A servo drive's painted steel panel has a display opening, five key holes and four pressed-in posts, all of them visible. One thin cover should tidy this up and hold the display's window.

Dimensions start at the centre of the display, y toward the keys. The panel's opening is 42.4 x 14.4 mm. In it lies a clear window of 42 x 14 mm, 1 mm thick and flush with the panel, which has no other support. The digits behind fill 40 mm of its width. Five key stems, 3.5 mm across, stand at y 15 with 8.5 mm pitch; they rise 2 mm above the panel and are pressed by finger. The posts, 4.2 mm across, are at x ±25, y -6.5 and 17.5. Indoors, up to 45 °C, 500 a year.

The window needs something to hang on, so the foil's opening is smaller than the window: 40 x 12 mm. That leaves a 1 mm rim all round to glue it to, and the digits stay in view across their width.

I cut the foil from 0.5 mm polycarbonate with a rule die, in one stroke, and glue it to the panel. At this thickness the key stems still stand 1.5 mm proud, enough for a finger. Their holes are 4.5 mm, 0.5 mm clear all round, so a slightly shifted foil doesn't catch a key.

The outline is 56 x 31 mm, with its centre 5.5 mm toward the keys. It reaches 0.9 mm past the posts at the sides and more above and below, and so hides all four. Corners of 1.5 mm radius are less likely to lift than sharp ones.

The model, in FreeCAD:

```python
"""Keypad foil.

The origin is the middle of its glued face, 5.5 mm from the display's centre toward the keys; z points out of the panel.
KEYPAD_AT, DISPLAY_Y and KEY_Y are measured from a corner of the panel.
"""

import FreeCAD as App
import Part
from FreeCAD import Vector

EDGE = 0.5  # corner radius of the display's opening
KEYPAD_AT, KEYPAD, KEYPAD_T = (38, 35.5), (56, 31), 0.5
DISPLAY_Y = 30
DISPLAY = (40, 12)
KEYS = 5
KEY_Y = 45
KEY_PITCH = 8.5
KEY_HOLE = 4.5


def key_places():
    return [(KEYPAD_AT[0] + (k - (KEYS - 1) / 2) * KEY_PITCH, KEY_Y) for k in range(KEYS)]


def rounded_plate(size, radius, y=0):
    plate = Part.makeBox(size[0], size[1], KEYPAD_T, Vector(-size[0] / 2, y - size[1] / 2, 0))
    corners = [e for e in plate.Edges if e.BoundBox.ZLength > KEYPAD_T / 2]
    return plate.makeFillet(radius, corners)


foil = rounded_plate(KEYPAD, 1.5)
foil = foil.cut(rounded_plate(DISPLAY, EDGE, DISPLAY_Y - KEYPAD_AT[1]))
for x, y in key_places():
    foil = foil.cut(Part.makeCylinder(KEY_HOLE / 2, KEYPAD_T, Vector(x - KEYPAD_AT[0], y - KEYPAD_AT[1], 0)))

result = foil
Part.show(result)
```
